- Closes the top, sides and rear edge of a half-unit patch panel. It must come off rearward by hand, with 5 to 30 N.
- Datum: panel's middle x, face y, underside z (mm).
- Front plate: face's back at y 1.5. Top lip x ±212.5, to y 11, z 19.9–21.4. Lower flange to y 20, top z 1.5.
- Tray: underside z 1.5, walls' outside x ±220.1, their tops z 20.5. A sprung dimple each side, 3.2 wide at its root and 0.6 high, points outward at y 60, z 15.75.
- Tied cables leave rearward, up to z 18. Spring clamps at y 59.5–69.5 reach z 17.9 when empty, and higher over cable screens of up to 7.5 mm; the cover must clear them then too.
- Jack shields press up on its inside near y 16 and must find earth there.
- Rack opening 450 wide; the next panel starts at z 22.2.
- 20,000 a year, freight weight matters.

Nothing heavy rests on this piece and its weight counts, so it is 0.6 mm galvanised steel from a progressive die. Only the outside is painted; the bare inside earths the jack shields.

- **Top:** level with the lip at z 21.4, with a 0.2 mm seam. Its underside, z 20.8, clears the empty clamps by 2.9, and by 2.6 when it is pressed down on the tray's walls. Cables bend the clamps' wings up into that gap. What is left over 7.5 mm screens is still to be measured, with every clamp filled, before the die is made.
- **Front:** four tabs, 6.4 wide, dip by the lip's 1.5 mm and bear on its underside. Their ends slope down 0.8 to find the way in. The side walls run on to the face and stop there.
- **Bottom:** rails 5 mm wide turn in under the tray and stop the cover lifting. They start at y 21, behind the flange.
- **Rear:** a 3 mm skirt stiffens the edge and ends at z 18.4, 0.4 above a tied cable.
- **Catches:** a 3.6 mm hole each side takes the 3.2 mm dimple, whose slope lets a firm pull free it.

The part in FreeCAD (millimetres):

```python
"""Cover."""

import math

import FreeCAD as App
import Part
from FreeCAD import Vector

EDGE_BREAK = 0.2  # on the cut edges of plate, tray and cover: they are brushed at the bench, outside the dies' programs
HEIGHT = 21.4
PLATE_T = 1.5
LIP_L, LIP_D = 425, 11
FLANGE_D = 20
TRAY_T = 1
FLOOR_Z = PLATE_T + TRAY_T
WALL_TOP = 20.5
TONGUE_W = 9.5
TONGUE_Z = WALL_TOP - TONGUE_W / 2
DIMPLE_Y = 60
COVER_W, COVER_D, SEAM = 442, 72, 0.2
COVER_T, COVER_R = 0.6, 0.6
COVER_END = COVER_D - 1.5  # of its side walls
TABS, TAB_W, TAB_SLIT, TAB_ROOT = (-207, -70, 70, 207), 6.4, 0.8, 13.6
TAB_TIP, TAB_LEAD = 5, (3, 0.8)  # a tab bears on the lip's bare underside, and slopes to find its way there
RAIL_W, RAIL_Z, RAIL_FROM, SKIRT_H, CATCH_HOLE = 5, 0.6, FLANGE_D + 1, 3, 3.6  # the skirt passes over the cables' ties


def mirrored(points):
    """A line that is symmetric about x = 0, from its right half."""
    return [(-x, *rest) for x, *rest in reversed(points)] + points


TOP_MID, RAIL_MID, SIDE_X, SKIRT_Y = HEIGHT - COVER_T / 2, RAIL_Z + COVER_T / 2, (COVER_W - COVER_T) / 2, COVER_D - COVER_T / 2
COVER_LINE = mirrored([(SIDE_X, TOP_MID), (SIDE_X, RAIL_MID), (COVER_W / 2 - RAIL_W, RAIL_MID)])
SKIRT_LINE = [(COVER_END, TOP_MID), (SKIRT_Y, TOP_MID), (SKIRT_Y, HEIGHT - SKIRT_H)]
TAB_MID = TOP_MID - PLATE_T
TAB_LINE = [(TAB_ROOT, TOP_MID), (TAB_ROOT - TAB_SLIT, TOP_MID), (LIP_D + SEAM, TAB_MID), (TAB_TIP + TAB_LEAD[0], TAB_MID), (TAB_TIP, TAB_MID - TAB_LEAD[1])]

XZ = App.Rotation(Vector(1, 0, 0), 90)
YZ = App.Rotation(Vector(1, 1, 1), 120)


def bent(origin, rotation, line, thickness, radius):
    """The section of a bent strip, from its middle line and the inside radius of its bends."""
    corners = [Vector(x, y, 0) for x, y in line]
    ways = [(b - a).normalize() for a, b in zip(corners, corners[1:])]
    bends = [(radius + thickness / 2) * math.tan(a.getAngle(b) / 2) for a, b in zip(ways, ways[1:])]
    setbacks = [0, *bends, 0]

    # the straight stretches of both sides, out along one and back along the other
    out, back = [], []
    for i, way in enumerate(ways):
        start = corners[i] + way * setbacks[i]
        end = corners[i + 1] - way * setbacks[i + 1]
        half = Vector(-way.y, way.x, 0) * (thickness / 2)
        out.append((start + half, end + half))
        back = [(end - half, start - half)] + back

    edges = []
    for side, other in ((out, back), (back, out)):
        edges.append(Part.makeLine(*side[0]))
        for (a, b), (c, d) in zip(side, side[1:]):
            way, next_way = (b - a).normalize(), (d - c).normalize()
            rise = (c - b).Length / 2 * math.tan(way.getAngle(next_way) / 4)
            middle = (b + c) * 0.5 + (way - next_way).normalize() * rise
            edges.append(Part.Arc(b, middle, c).toShape())
            edges.append(Part.makeLine(c, d))
        edges.append(Part.makeLine(side[-1][1], other[0][0]))
    section = Part.Face(Part.Wire(edges))
    section.Placement = App.Placement(origin, rotation)
    return section


def cut_edges(piece, thickness):
    """The square edges that the punches leave on both sides of a sheet."""
    found = []
    for edge in piece.Edges:
        middle = edge.valueAt((edge.FirstParameter + edge.LastParameter) / 2)
        sides = [face.normalAt(*face.Surface.parameter(middle)) for face in piece.ancestorsOfType(edge, Part.Face)]
        if abs(sides[0].dot(sides[-1])) < 0.1 and abs(edge.Length - thickness) > 0.001:
            found.append(edge)
    return found


def low_box(width, depth, height, x=0):
    """A box that is centred on x and starts at y = 0 and z = 0."""
    return Part.makeBox(width, depth, height, Vector(x - width / 2, 0, 0))


cover = bent(Vector(0, PLATE_T, 0), XZ, COVER_LINE, COVER_T, COVER_R).extrude(Vector(0, COVER_END - PLATE_T, 0))
skirt = bent(Vector(-LIP_L / 2, 0, 0), YZ, SKIRT_LINE, COVER_T, COVER_R).extrude(Vector(LIP_L, 0, 0))
cover = cover.fuse(skirt).removeSplitter()
cover = cover.cut(low_box(LIP_L + 2 * SEAM, LIP_D + SEAM, HEIGHT))  # room for the lip
lead_x = LIP_L / 2 + SEAM
leads = [
    edge
    for edge in cover.Edges
    if all(abs(abs(v.X) - lead_x) < 0.001 and abs(v.Y - PLATE_T) < 0.001 for v in edge.Vertexes)
]
cover = cover.makeFillet(COVER_R, leads)  # leads the cover's ends past it
cover = cover.cut(low_box(COVER_W, RAIL_FROM, FLOOR_Z))  # room for the flange
for x in TABS:
    cover = cover.cut(low_box(TAB_W + 2 * TAB_SLIT, TAB_ROOT, HEIGHT, x))
for x in TABS:
    tab = bent(Vector(x - TAB_W / 2, 0, 0), YZ, TAB_LINE, COVER_T, COVER_R).extrude(Vector(TAB_W, 0, 0))
    cover = cover.fuse(tab)
cover = cover.removeSplitter()
cover = cover.makeChamfer(EDGE_BREAK, cut_edges(cover, COVER_T))
cover = cover.cut(Part.makeCylinder(CATCH_HOLE / 2, 2 * COVER_W, Vector(-COVER_W, DIMPLE_Y, TONGUE_Z), Vector(1, 0, 0)))

result = cover
Part.show(result)
```
